- Holds the lamp that throws a blue warning spot on the floor ahead of a driverless truck.
- Datum: the flat top of an aluminium arm, 2,135 above the floor, 20 behind its front edge; y runs back.
- The arm has M6 threads on its centre line at y 22 and 50, and a cable grommet that begins at y 91.
- The lamp is 140 wide, 76 high and 48 deep and weighs 0.46 kg. Its back has two M5 threads, 30 apart, one above the other.
- The spot should land 4 to 5.5 m ahead. The lamp must clear the arm by 15 mm.
- Emergency stops and floor joints shake it at up to 3 g.
- 200 a year.

One strip with one bend is enough: a foot on the arm and a leg that leans forward with the lamp on its front. I cut it by laser from 4 mm S235, 30 wide, and fold it.

The leg leans 25° from upright, so the lamp looks 25° down. From about 2.2 m up the spot lands 2,209 / tan 25° = 4.7 m ahead.

The lamp's middle sits 82 mm up the leg. Its lowest front edge is then about 20 mm above the arm. The leg runs on past the upper screw to 112.

The foot ends at y 64, clear of the grommet, with 6.6 mm holes at 22 and 50. The lamp's holes are 5.5.

Shaking at 3 g pulls with 14 N at 82 mm, which bends the strip with 14 MPa, far below the 235 MPa at which it yields. The leg's bending tilts the lamp by 0.08°. When the lamp is thrown back, the foot also lifts off the arm as far as its first screw, 36 mm behind the bend, which adds 0.07°. Together they move the spot on the floor by about 33 mm at 4.7 m, so the spot stays steady.

The model, in CadQuery:

```python
"""Spot bracket. Its foot lies on z = 0; the lamp's back lies on the leaning leg."""

import math
import cadquery as cq

SPOT_STRIP = (30, 4)
SPOT_KNEE = -14
SPOT_UP = 82
SPOT_TILT = 25
SPOT_FOOT_Y = (22, 50)
SPOT_HOLES = (0, 30)
SIDES = (1, -1)


def sin(degrees):
    return math.sin(math.radians(degrees))


def cos(degrees):
    return math.cos(math.radians(degrees))


def tan(degrees):
    return math.tan(math.radians(degrees))


SPOT_BACK = cq.Plane(
    origin=(0, SPOT_KNEE - SPOT_UP * sin(SPOT_TILT), SPOT_UP * cos(SPOT_TILT)),
    xDir=(1, 0, 0),
    normal=(0, -cos(SPOT_TILT), -sin(SPOT_TILT)),
)

wide, t = SPOT_STRIP
knee = SPOT_KNEE + t / 2 * tan(45 - SPOT_TILT / 2)
leg = SPOT_UP + SPOT_HOLES[1]
toe = SPOT_FOOT_Y[1] + 14
inner_knee = 2 * knee - SPOT_KNEE

# middle of the leg's top end, and half the thickness across it
top_y, top_z = knee - leg * sin(SPOT_TILT), t / 2 + leg * cos(SPOT_TILT)
half_y, half_z = t / 2 * cos(SPOT_TILT), t / 2 * sin(SPOT_TILT)

bracket = (
    cq.Workplane("YZ")
    .polyline([
        (toe, 0),
        (toe, t),
        (inner_knee, t),
        (top_y + half_y, top_z + half_z),
        (top_y - half_y, top_z - half_z),
        (SPOT_KNEE, 0),
    ])
    .close()
    .extrude(wide / 2, both=True)
)

# the bend: inner radius t, outer radius 2 t
bracket = bracket.edges(cq.selectors.NearestToPointSelector((0, SPOT_KNEE, 0))).fillet(2 * t)
bracket = bracket.edges(cq.selectors.NearestToPointSelector((0, inner_knee, t))).fillet(t)

# screw holes in the foot, then the lamp's holes in the leg
bracket = (
    bracket.copyWorkplane(cq.Workplane("XY", origin=(0, 0, t)))
    .pushPoints([(0, y) for y in SPOT_FOOT_Y])
    .hole(6.6, t + 1)
)
bracket = (
    bracket.copyWorkplane(cq.Workplane(SPOT_BACK))
    .pushPoints([(0, j * SPOT_HOLES[1] / 2) for j in SIDES])
    .hole(5.5, t + 1)
)

result = bracket
```
